- Clamps the flexible steel cup of a strain wave gear from inside, in a robot's wrist joint. A spacer of the same diameter clamps it from outside.
- Heights start at the inner face of the cup's boss.
- Boss: 28 mm across. Just outside it the cup flexes with every motor turn and must stay free.
- A 12 mm shaft passes through the middle and turns along.
- On a 20 mm circle there are eight equal places. Two opposite ones hold hardened 4 mm m6 dowels that also sit tightly in the spacer and end at 4.0. The other six hold M4 screws, put in from the spacer's side, with their tips at 3.9. No tool reaches the inside of the cup to hold nuts.
- Each screw clamps with 5.6 kN.
- Peak torque 54 N m, both ways; friction between steel faces 0.15.
- Greased. 3,000 wanted each year.

Since no spanner reaches into the cup, the washer has to be the nut for all six screws. It is 4 mm thick, one thread diameter, and ends level with the dowels. C45 holds 5.6 kN per screw in threads that short.

The cup is held by friction on both faces of its boss: 2 x 6 x 5.6 kN x 0.15 x 10 mm = 101 N m, against a peak of 54. The dowels tie washer and spacer together, so that both faces share the torque. Their holes are 3.98 mm, reamed for a press fit, and have a position tolerance of 0.04 mm.

The outside is 28 mm, exactly the boss: wider would clamp nothing more, and smaller would thin the 2 mm of metal outside the threads. The 12.4 mm bore clears the shaft. It is a flat disc, so its outline is cut by laser from plate, and the holes are then drilled, reamed and tapped.

CAD program (CadQuery, mm):

```python
"""Wrist cup washer."""

import math
import cadquery as cq

DOWEL_GRIP = 0.02

shaft_d = 12
# Strain wave gear, cup set of size 17; two places on the cup's screw circle take hardened dowels
boss_d, washer_t = 28, 4
cup_screw_d, cup_n, cup_r = 4, 6, 10
cup_pin_d = 4


def circle_of(r, n):
    """Places on a bolt circle."""
    return [(r * math.cos(2 * math.pi * k / n), r * math.sin(2 * math.pi * k / n)) for k in range(n)]


def cup_places(pins):
    count = cup_n + 2
    return [place for k, place in enumerate(circle_of(cup_r, count)) if (2 * k % count == 0) == pins]


def cup_washer():
    """It lies inside the cup and is the nut of the cup's screws. The dowels are pressed into it and into the spacer, and keep the three together."""
    return (
        cq.Workplane("XY")
        .circle(boss_d / 2)
        .circle(shaft_d / 2 + 0.2)
        .extrude(washer_t)
        .faces(">Z")
        .workplane(origin=(0, 0, washer_t))
        .tag("top")
        .pushPoints(cup_places(pins=False))
        .hole(cup_screw_d)
        .workplaneFromTagged("top")
        .pushPoints(cup_places(pins=True))
        .hole(cup_pin_d - DOWEL_GRIP)
    )


result = cup_washer()
```
